- The tool mounting face of a welding robot, turning with the last axis.
- Datum: the reducer's output face. It has eight M4 threads on a 70 circle and a centring recess of 48 diameter, 3 deep.
- Tool side: ISO 9409-1-40-4-M6, 22 mm ahead of the datum. That means four M6 on a 40 circle, a 50 pilot, a 25 bore and a 6 mm dowel.
- A plastic cable sleeve of 25 bore must be held here. Its collar, 41.6 x 3, lies in the recess, and its 27.9 neck reaches 7 mm forward.
- A shaft seal with an 84 mm free lip is slid over this part from the front.
- Peak torque 50 N m. It carries a torch of about 2.5 kg and 6 kg more.
- The zero position is set with a 5 mm gauge key, which also drops into a notch in the wrist's nose. At zero, seen from the tool, that notch lies a quarter turn anticlockwise from the dowel.
- Need: 300 a year.

Torches are changed here for years, and the M6 threads have only 2 mm of metal between them and the 50 pilot. That speaks against aluminium. I turn the part from C45 and zinc plate it.

Its back has a 47.96 spigot that centres in the reducer. The spigot is hollow, 42 inside, so the sleeve's collar fits within it and is clamped when the flange is tightened. The recess is 3 deep, and a spigot of 3 could touch its floor before the body seats, so the spigot is 2.8 long. The collar is 3 thick, and a face level with the body's rear would not squeeze it, so the face inside the spigot stands 0.1 nearer the reducer and presses the collar by that much. Ahead of it a 28 bore takes the sleeve's neck, with 0.1 of air at its end, then the standard 25 bore carries on at the sleeve's own width, with no step for a cable to catch on.

The body is 84 across, so the seal passes over it. It is 16 thick, and the pilot stands 6 proud. Eight M4 heads are sunk 4 mm, flush with the body, so a tool plate wider than the pilot clears them. At peak torque each screw has to hold 50 / 0.035 / 8 = 180 N by friction, which is little. The collar takes its share of their pull first: in acetal of 2800 N/mm2, on 220 mm2 of recess floor, at most 2800 x 0.1 / 3 x 220 / 8 = 2.6 kN a screw, since acetal yields a little before that. At grade 12.9 an M4 pulls about 6.5 kN, so at least 3.9 kN still press steel on steel, which holds nearly 600 N at a friction of 0.15. A notch at the rim takes the gauge key.

CAD program (CadQuery, mm):

```python
"""Tool flange."""

import cadquery as cq

FLANGE_X = 150
LEAD = 0.5  # chamfer at the mouth of a seat
SLIP = 0.04  # off a pilot that slides into its seat
WAVE_25_FACE, WAVE_25_SHAFT = 34, 38
WAVE_25_RING_CIRCLE, WAVE_25_RING_COUNT = 70, 8

DOWEL_D = 6
DOWEL_DEPTH = 8
NOTCH_W, NOTCH_DEPTH = 5, 3

J6_SEAT = 94
FLANGE_L, FLANGE_D, SLEEVE_SEAT = FLANGE_X - J6_SEAT - WAVE_25_FACE, 84, 10
J6_SLEEVE_D, J6_COLLAR_D, FLANGE_SPIGOT = 28, 42, WAVE_25_SHAFT + 10 - SLIP
SPIGOT_L, COLLAR_SQUEEZE = 2.8, 0.1  # the spigot stays off the floor of its 3 deep recess, and the face inside it presses the sleeve's 3 thick collar
FLANGE = [
    (J6_COLLAR_D, -SPIGOT_L),
    (FLANGE_SPIGOT - 1, -SPIGOT_L),
    (FLANGE_SPIGOT, LEAD - SPIGOT_L),
    (FLANGE_SPIGOT, 0),
    (FLANGE_D, 0),
    (FLANGE_D, FLANGE_L - 7),
    (FLANGE_D - 2, FLANGE_L - 6),
    (50, FLANGE_L - 6),
    (50, FLANGE_L - LEAD),
    (49, FLANGE_L),
    (26, FLANGE_L),
    (25, FLANGE_L - LEAD),
    (25, SLEEVE_SEAT - 3),
    (J6_SLEEVE_D, SLEEVE_SEAT - 3),
    (J6_SLEEVE_D, LEAD - COLLAR_SQUEEZE),
    (J6_SLEEVE_D + 1, -COLLAR_SQUEEZE),
    (J6_COLLAR_D, -COLLAR_SQUEEZE),
]
TOOL_CIRCLE, TOOL_DOWEL = 40, (-20, 0)
NOTCH_START, NOTCH_END = FLANGE_D / 2 - 6, FLANGE_D / 2 + 10.5

flange = (
    cq.Workplane("XZ")
    .polyline([(d / 2, z) for d, z in FLANGE])
    .close()
    .revolve(360, (0, 0, 0), (0, 1, 0))
)

# screws to the reducer, and the zero notch
flange = (
    flange.copyWorkplane(cq.Workplane("XY", origin=(0, 0, FLANGE_L - 6)))
    .polarArray(WAVE_25_RING_CIRCLE / 2, 180 / WAVE_25_RING_COUNT, 360, WAVE_25_RING_COUNT)
    .cboreHole(4.5, 8, 4)
    .pushPoints([(0, -(NOTCH_START + NOTCH_END) / 2)])
    .slot2D(NOTCH_END - NOTCH_START, NOTCH_W, 90)
    .cutBlind(-NOTCH_DEPTH)
)

# M6 threads for the tool, each with its core drilled deeper, and the dowel
flange = (
    flange.copyWorkplane(cq.Workplane("XY", origin=(0, 0, FLANGE_L)))
    .polarArray(TOOL_CIRCLE / 2, 45, 360, 4)
    .hole(6, 12)
    .polarArray(TOOL_CIRCLE / 2, 45, 360, 4)
    .hole(5, 15)
    .pushPoints([TOOL_DOWEL])
    .hole(DOWEL_D, DOWEL_DEPTH)
)

result = flange
```
